The rear strip of a 200 mm wide glazed box lid carries both hinges, whose pins lie 68 mm either side of centre, 1.6 mm behind the strip's outer face and 1.05 mm above its lower edge; each leaf is 20 mm long and 0.7 mm thick, its wood side lies 2.4 mm above that edge, and its two 2 x 10 mm screws stand 6 mm either side of its middle and 3 mm in from the outer face. The lid's 3 mm top, with a 45-degree edge, finishes 24.5 mm up; under it a 2 mm pane lies with its underside 19.2 mm up and its edge 4 mm from the outer face, and 6 mm side strips join the ends, their outer halves mitred and their inner halves stopping 3.3 mm from the outer face. A push on the open lid puts about 27 N on one hinge, mostly across the screws and against the wood; 20,000 are needed a year.

Screws in a board's edge decide this piece. In 6 mm MDF a 2 mm screw on the centre line keeps 2 mm of wood on each side. The pilots are 1.4 mm wide and 11 mm deep, so a 10 mm screw does not bottom.

Each hinge gets a recess 22 mm wide and 2.4 mm high, cut right through the thickness. That leaves 1 mm beside the leaf, clear of the 1 mm corner radii. The pilots end 13.4 mm up, well below the pane.

Along the top, the outer 3 mm is mitred for the lid top. The inner 3 mm is cut down 5.3 mm to form a ledge, and the pane bears on 2 mm of it. At the ends the outer half is mitred and the inner half cut back 6 mm, so the side strips lock in and the seam stays on the corner. The strip is sawn and routed, its pilots are drilled in a jig, and it is painted white.

The part in CadQuery (millimetres):

```python
"""Lid back, lying with its outer face on z = 0 and its lower edge on y = 0; up in the lid is +Y here."""

import cadquery as cq

WIDTH = 200
WALL, PANEL = 6, 3  # stock MDF sheets
CUT = WALL / 2  # depth of grooves and rebates
FIT = 0.3  # room for glue
EASE = 0.5  # edges of the show faces, broken by sanding before paint
CORNER_R = 1  # inside corners keep the cutter's radius
LID_H = 24.5
GLASS = 2
LEDGE = PANEL + FIT + GLASS  # the pane lies on a ledge of the rim, so far under the top face
HINGE_L, HINGE_X = 20, 68
KNUCKLE = 2.7
HINGE_HOLES = (-6, 6)
REAR_GAP = 0.3  # under the lid at the hinges, so that it shuts at the front without binding
RECESS_W, RECESS_H = HINGE_L + 2 * CORNER_R, KNUCKLE - REAR_GAP
PILOT_D, PILOT_L = 1.4, 11
PILOTS_X = [side * HINGE_X + x for side in (-1, 1) for x in HINGE_HOLES]


def mitre(plane, edge, rebate):
    """The waste of a mitred rebate, which leaves the seam on the corner."""
    return (
        cq.Workplane(plane)
        .polyline([
            (edge, 0),
            (edge, WALL),
            (edge - rebate, WALL),
            (edge - rebate, CUT),
            (edge - CUT, CUT),
        ])
        .close()
        .extrude(WIDTH, both=True)
    )


def wall(length, height, rebate):
    """Fronts and backs are rebated by a whole wall, and the sides go into them."""
    end = mitre("XZ", length / 2, rebate)
    return (
        cq.Workplane("XY")
        .box(length, height, WALL, centered=(True, False, False))
        .faces("<Z")
        .edges()
        .chamfer(EASE)
        .cut(end)
        .cut(end.mirror("YZ"))
    )


recesses = (
    cq.Workplane("XY")
    .pushPoints([(-HINGE_X, 0), (HINGE_X, 0)])
    .box(RECESS_W, 2 * RECESS_H, WALL, centered=(True, True, False))
    .edges("|Z")
    .fillet(CORNER_R)
)

pilots = (
    cq.Workplane("XZ", origin=(0, RECESS_H, 0))
    .pushPoints([(x, WALL / 2) for x in PILOTS_X])
    .circle(PILOT_D / 2)
    .extrude(-PILOT_L)
)

result = (
    wall(WIDTH, LID_H, WALL)
    .cut(mitre("YZ", LID_H, LEDGE))  # the lid top seats on the mitre alone, and shuts the pane in
    .cut(recesses)
    .cut(pilots)
)
```
